Please design the inboard one of two lugs that hold the hinge pin of a cart's wheel suspension.

Origin on the hinge axis, x towards the wheel. The lug stands upright on a steel base plate whose face is at x = -47 mm; up to 65 mm below the axis and 93 above it are free for the foot. The pin is 25 mm in diameter, doesn't turn, and passes through this lug and its partner, whose inner face is 114 mm away. The swinging arm's bush flange, 35 across, runs against the lug's inner face with half a millimetre of play.

A keeper plate, 6 mm thick, lies on the lug's other face and engages a slot in the pin. Its two M6 x 20 screws are at x = -21.7, 16 above and below the axis.

The load is 5 kN up or down at the pin, changing with every bump. We build 120 a year.

With 5 kN at 47 mm from the base, the foot sees 235 N m. I make the foot 120 mm high: in 15 mm plate that gives 6.5 MPa, and two long welds that see little of the changing load. From there the sides run straight to a nose of radius 25 round the pin, so no material stands where nothing pulls.

The plate is S355, laser-cut. Its 15 mm thickness gives the pin a pressure of 5,000 / (25 x 15) = 13 MPa, and it takes the keeper's screws: they reach 14 mm in and stay 1 mm short of the face on which the bush flange runs.

The pin must pass both lugs in line, and welding pulls them. So the laser cuts this hole 4 mm small, and it is brought to 25 mm through both lugs in one pass after welding. The keeper's threads follow then too.

CAD program (build123d, mm):

```python
"""Inner lug."""

import math
from build123d import *

THICK = 15
WHEEL_X = 495
BULKHEAD_X, BULKHEAD_T = 245, 8
HINGE_REACH = 180
PIN_D = 25
PIN_SLOT = 4
LUG_R, LUG_H = 25, 120
KEEPER_W = 26
KEEPER_PITCH = 32
HINGE_X = WHEEL_X - HINGE_REACH
SEAT_X = BULKHEAD_X + BULKHEAD_T
LUG_L = HINGE_X - SEAT_X - THICK
KEEPER_X = PIN_D / 2 - PIN_SLOT + 0.2 + KEEPER_W / 2  # from the pin's axis
SIDES = (-1, 1)


def polar(radius, angle):
    return radius * math.cos(math.radians(angle)), radius * math.sin(math.radians(angle))


with_keeper = True

slope = math.degrees(math.atan2(LUG_H / 2, -LUG_L) - math.acos(LUG_R / math.hypot(LUG_L, LUG_H / 2)))
x, y = polar(LUG_R, slope)
with BuildPart() as lug:
    with BuildSketch():
        with BuildLine():
            Polyline((x, y), (-LUG_L, LUG_H / 2), (-LUG_L, -LUG_H / 2), (x, -y))
            ThreePointArc((x, -y), (LUG_R, 0), (x, y))
        make_face()
    extrude(amount=THICK)
    Hole(PIN_D / 2)
    if with_keeper:
        with Locations(*[(-KEEPER_X, s * KEEPER_PITCH / 2) for s in SIDES]):
            Hole(6 / 2)

result = lug.part
```
